A robot's brush head floats up and down in its chassis. This piece closes the head's idle end and guides it there. y counts rearward from the front roller's axis, z from the floor, depth outward from the hood's end face.

1. The hood's end spans y -20.8 to 58.3 and reaches z 51.5. It has 1.7 mm pilot holes at (y, z) = (-15, 35) and (52, 46).
2. Roller bearings sit in caps 11 mm wide, at y 0 and 35.5, z 17.5. With the guard off, they must drop out downward.
3. The guard's upper face lies under the piece: z 6 from y -7.7 to 43.2, rising to z 13 near both ends.
4. The chassis has an upright groove at y 17.75, z 11.5 to 59. Apart from a lead-in up to z 21, it is 3.7 mm wide below and narrows upward by 0.6 degrees a side. At its foot it starts at depth 10 and ends at 13.4; at its top both are 0.5 less.
5. The head sinks 1.5 mm and rises 7.5 mm. Push along y: 10 N.
6. Yearly: 50,000.

The piece slides every time the head meets a rug, so it is acetal, which runs dry against a plastic groove. Injection moulding gives plate and rail in one.

The plate is 2 mm thick. Its lower edge follows the guard, so no gap is left for hair. Two slots, 11.2 mm wide and open below, hold the bearing caps upright and let them drop out.

The rail stands on the web between the slots. It is 3 mm thick and 35 mm high, and tapers upward like the groove, with 0.3 to 0.4 mm of play on each side. It reaches depth 12.3, so it engages by 2.3 to 2.8 mm. It stays 1.1 mm off the groove's bottom low down, and 0.6 mm at its upper end with the head fully raised.

A 10 N push acts about 9 mm from the plate. Even at the root's thinnest, 2.3 mm, that gives 10 x 9.2 / 31 = 3 MPa. A 0.75 mm radius runs along the root.

The part in CadQuery (millimetres):

```python
"""End plate."""

import cadquery as cq
from math import radians, tan


def lean(height):
    """What the draft takes off a wall of this height."""
    return height * tan(radians(DRAFT))


DRAFT = 0.6
THIN = 2
SMALL_CLEAR = 2.5
PLAY = 0.2
HEAD_X, HEAD_Y, HEAD_UNDER, HOOD_REAR, HOOD_WALL = (-80, 70), (-20.8, 58.3), 13, 51.5, 2.2
BRUSH_D = 35
BEATER_Y = 35.5
BRUSH_Z = BRUSH_D / 2
HOOD_ROOF = BRUSH_D + 1 + HOOD_WALL
ROLLERS = [(0, BRUSH_Z), (BEATER_Y, BRUSH_Z)]
END_SCREWS = [(-15, 35), (52, 46)]
CAP_W = 11
RAIL_Y = BEATER_Y / 2
RAIL_Z = (15, 50)
RAIL_T = 3
RAIL_TIP = 92.3
GUARD_TOP = 6
GUARD_FLAT = (-7.7, 43.2)


def guard_top():
    """The guard's upper face, from front to rear."""
    (y0, y1), (a, b) = HEAD_Y, GUARD_FLAT
    return [(y0, HEAD_UNDER), (y0 + 2.6, HEAD_UNDER), (a, GUARD_TOP), (b, GUARD_TOP), (y1 - 2.7, HEAD_UNDER), (y1 - 0.1, HEAD_UNDER)]


def head_end():
    (y0, y1), top = HEAD_Y, HOOD_REAR - 0.5
    return [*guard_top(), (y1 - 0.5, top), (12, top), (0, HOOD_ROOF + 1), (y0 + 0.3, HOOD_ROOF + 1)]


def rail():
    """The rail's outline; it tapers upward like its groove."""
    (z0, z1), half = RAIL_Z, RAIL_T / 2
    points = [(RAIL_Y - half, z0), (RAIL_Y + half, z0), (RAIL_Y + half - lean(z1 - z0), z1), (RAIL_Y - half + lean(z1 - z0), z1)]
    return cq.Sketch().polygon([*points, points[0]]).vertices().fillet(0.8)


def make_end_plate():
    """Here x is the brief's y and y the brief's z. z points into the hood, so depth runs along -z; the slots open toward the guard."""
    slot_w = CAP_W + PLAY
    plate = (
        cq.Workplane("XY")
        .polyline(head_end())
        .close()
        .extrude(-THIN)
        .edges("|Z")
        .edges(cq.selectors.BoxSelector((-30, HOOD_ROOF, -THIN - 1), (70, HOOD_REAR, 1)))
        .fillet(2)
    )
    slots = (
        cq.Workplane("XY")
        .pushPoints([(x, z / 2) for x, z in ROLLERS])
        .slot2D(BRUSH_Z + slot_w, slot_w, 90)
        .extrude(-THIN)
    )
    screws = cq.Workplane("XY").pushPoints(END_SCREWS).circle(SMALL_CLEAR / 2).extrude(-THIN)
    ridge = (
        cq.Workplane("XY")
        .workplane(offset=-THIN)
        .placeSketch(rail())
        .extrude(-(RAIL_TIP + HEAD_X[0] - THIN), taper=DRAFT)
    )
    root = cq.selectors.BoxSelector(
        (RAIL_Y - RAIL_T, RAIL_Z[0] - 0.5, -THIN - 0.1),
        (RAIL_Y + RAIL_T, RAIL_Z[1] + 0.5, -THIN + 0.1),
        boundingbox=True,
    )
    return plate.cut(slots).cut(screws).union(ridge).edges(root).fillet(RAIL_T / 4)


result = make_end_plate()
```
